A small sloped cap at the robot's rear is two studs wide. One half already stands on a brick 9.6 mm high; your piece is the support under the other half.

From the middle of its foot: below is one stud, 4.82 mm across and 1.7 mm high. At 9.6 mm it offers one stud for a socket 4.8 mm wide. The neighbouring brick begins 4.1 mm to the outer side, and more pieces begin 4.1 mm to the rear. A child presses the cap down with perhaps 20 N and later pulls the stack apart by hand. The part shows from the side, so its faces must be smooth. Indoor toy, 100,000 a year, and it must work with any bricks of the same format.

What matters in so small a tower is an even wall and a socket that grips at its mouth. The outside is 7.8 mm square, 0.2 mm clear of each neighbour, and the hollow is 4.8 mm square at the foot. That leaves 1.5 mm walls whose four flats touch the round stud. There is no room for a pin, and with one stud none is needed.

The hollow runs 8.4 mm up to a 1.2 mm roof. A core that deep needs draft to release, so it narrows by half a degree a side, and the stud below tapers the same way. The upper stud is cored from below by 2.6 mm and keeps a 1.2 mm crown, so the visible faces show no sink.

Pressing with 20 N loads 38 mm² of wall, about 0.5 MPa. ABS, injection moulded, carries that easily and gives a smooth face.

The part in build123d (millimetres):

```python
"""Brick 1x1."""

from functools import cache
from math import radians, tan
from build123d import *

U = 8  # stud and hole pitch
PLATE = 3.2
BRICK = 3 * PLATE
GAP = 0.1  # each face stands this far inside the grid
CLUTCH = 0.02  # of studs, which come apart by hand; the moulds of studs, sockets, pins and holes are matched to 0.01
SOCKET = 4.8  # at its mouth; it narrows by the draft, as the stud does
STUD_D = SOCKET + CLUTCH
STUD_H = 1.7
STUD_CORE = 2.6
BAR = 3.2
STUD_BORE = 3.0  # of open studs, whose wall has to fill
TUBE_WALL = 1.15
ROOF = 1.2
NOTCH_H = STUD_H + 0.1
LEAD = 0.2  # lead-in of studs
DRAFT = 0.5
LEAN = tan(radians(DRAFT))
UP = (Align.CENTER, Align.CENTER, Align.MIN)
DOWN = (Align.CENTER, Align.CENTER, Align.MAX)


def prism(width, length, z0, z1, at=(0, 0)):
    """A block that narrows from z0 to z1 by the draft."""
    with BuildPart() as block:
        with BuildSketch(Plane((*at, z0), (1, 0, 0), (0, 0, z1 - z0))):
            Rectangle(width, length)
        extrude(amount=abs(z1 - z0), taper=DRAFT)
    return block.part


def post(d, z0, z1, at=(0, 0)):
    """A round post that narrows from z0 to z1 by the draft."""
    with BuildPart() as cone:
        with Locations(Plane((*at, z0), (1, 0, 0), (0, 0, z1 - z0))):
            Cone(d / 2, d / 2 - LEAN * abs(z1 - z0), abs(z1 - z0), align=UP)
    return cone.part


def outline(points):
    """A closed outline; a third number is the radius of the arc that leads to that point."""
    with BuildSketch() as shape:
        with BuildLine():
            for a, b in zip(points, [*points[1:], points[0]]):
                RadiusArc(a[:2], b[:2], b[2]) if len(b) > 2 else Line(a[:2], b)
        make_face()
    return shape.sketch


def turned(points, axis=Axis.Z):
    """A solid of revolution from (radius, z) points, or from (x, radius) points about x."""
    with BuildPart() as body:
        with BuildSketch(Plane.XZ if axis == Axis.Z else Plane.XY):
            add(outline(points))
        revolve(axis=axis)
    return body.part


def cells(nx, ny, at=(0, 0)):
    return [(at[0] + (i - (nx - 1) / 2) * U, at[1] + (j - (ny - 1) / 2) * U) for i in range(nx) for j in range(ny)]


@cache
def stud(bore=0):
    r = STUD_D / 2
    return turned([(bore / 2, -0.3), (r + 0.3 * LEAN, -0.3), (r - LEAN * (STUD_H - LEAD), STUD_H - LEAD), (r - LEAD, STUD_H), (bore / 2, STUD_H)])


def add_studs(spots, z, roof=ROOF, hollow=False):
    """Studs on the piece in hand: open, or cored from below."""
    with Locations(*[(x, y, z) for x, y in spots]):
        add(stud(STUD_BORE if hollow else 0))
    if not hollow:
        with Locations(*[(x, y, z + STUD_H - ROOF) for x, y in spots]):
            Cone(STUD_CORE / 2, STUD_CORE / 2 - GAP, STUD_H - ROOF + roof + 0.2, align=DOWN, mode=Mode.SUBTRACT)


def skin(nx, ny, height):
    return prism(nx * U - 2 * GAP, ny * U - 2 * GAP, 0, height)


@cache
def tube(z0, z1):
    """It hangs from the roof, takes a stud in its bore, and is hollowed where four studs grip it outside."""
    with BuildPart() as piece:
        add(post(SOCKET + 2 * TUBE_WALL + 2 * LEAN * (z1 - z0), z1, z0))
        add([post(SOCKET, z0, z1), *[post(SOCKET, z0, z0 + NOTCH_H, spot) for spot in cells(2, 2)]], mode=Mode.SUBTRACT)
    return piece.part


def room(nx, ny, z0, z1, at=(0, 0), pins=True):
    """The hollow that takes nx by ny studs, between walls and tubes or pins."""
    grow = 2 * LEAN * (z1 - z0)
    with BuildPart() as void:
        add(prism((nx - 1) * U + SOCKET, (ny - 1) * U + SOCKET, z0, z1, at))
        if min(nx, ny) > 1:
            with Locations(*cells(nx - 1, ny - 1, at)):
                add(tube(z0, z1), mode=Mode.SUBTRACT)
        elif nx * ny > 1 and pins:
            with Locations(*cells(max(nx - 1, 1), max(ny - 1, 1), at)):
                add(post(BAR + grow, z1, z0), mode=Mode.SUBTRACT)
    return void.part


nx = 1
ny = 1
height = BRICK
studs = True
pins = True

with BuildPart() as piece:
    add(skin(nx, ny, height))
    add(room(nx, ny, 0, height - ROOF, pins=pins), mode=Mode.SUBTRACT)
    if studs:
        add_studs(cells(nx, ny), height)

result = piece.part
```
